Needed: the fixed cross shaft on which a rover's digging ladder swings through 35°, slowly and in abrasive dust. Positions count from the rover's middle.

- It rests on two tower plates, each from 174 to 246 mm out, with upper faces 8 mm below the swing axis.
- Under each plate are M5 threads at 187 and 227 mm out.
- The ladder turns on it by a square tube, 26 mm inside. Plastic bushes in the tube's ends, between 147 and 173.5 mm out, will be bored to suit the shaft.
- The actuators load each bush with up to 1,500 N, fore and aft.
- The shaft must not turn, and it should tie the two towers together.
- It must lift out with the ladder for service.
- Weight counts; one is made a year.

One straight bar through the tube carries both bushes and ties the towers. A diameter of 20 mm leaves each bush nearly 3 mm of wall inside the 26 mm tube.

The bar is drawn 6061-T6. If nothing held it inboard of the first screw, 1,500 N on a 27 mm lever would bend it with 40 N m. At that screw hole this gives about 55 MPa, a fifth of the yield strength.

Plain aluminium would wear under dusty plastic, so the shaft is hard anodised.

The ends have flats 8 mm either side of the axis. The lower ones seat on the tower plates and stop it turning; the upper ones seat the screw heads. The flats begin 173 mm out, so all but the outer 0.5 mm of each bush runs on the full round. Two 5.5 mm holes at each end take screws from above, and with those out, and the ladder's actuators and cable freed, shaft and ladder lift off together. At 480 mm long, it ends within the plates.

The part in build123d (millimetres):

```python
"""Pivot shaft. Along x, with two flats at each end."""

from build123d import *

CELL = 20
CLEAR = {3: 3.4, 4: 4.5, 5: 5.5, 8: 9}  # ISO 273 medium
RAIL_Y = 250
RAIL_IN = RAIL_Y - 10
PIVOT_D, PIVOT_FLAT, PIVOT_L = 20, 16, 2 * RAIL_IN
CHEEK_T = 3
TOP_IN = 174
TOWER_Y = RAIL_IN - CHEEK_T - 1.5 * CELL
TOWER_BORES = (TOWER_Y - CELL, TOWER_Y + CELL)


def drill(spots, d, along, length):
    """Holes in the part at hand, each with its middle at a spot."""
    with Locations(*[Plane(spot, z_dir=along) for spot in spots]):
        Cylinder(d / 2, length, mode=Mode.SUBTRACT)


start = TOP_IN - 1
with BuildPart() as shaft:
    Cylinder(PIVOT_D / 2, PIVOT_L, rotation=(0, 90, 0))
    chamfer(shaft.edges().filter_by(GeomType.CIRCLE), 0.5)
    with Locations(*[(e * (start + PIVOT_L / 2) / 2, 0, s * (PIVOT_FLAT + PIVOT_D) / 2) for e in (-1, 1) for s in (-1, 1)]):
        Box(PIVOT_L / 2 - start, PIVOT_D, PIVOT_D, mode=Mode.SUBTRACT)
    drill([(e * y, 0, 0) for e in (-1, 1) for y in TOWER_BORES], CLEAR[5], (0, 0, 1), PIVOT_D)

result = shaft.part
```
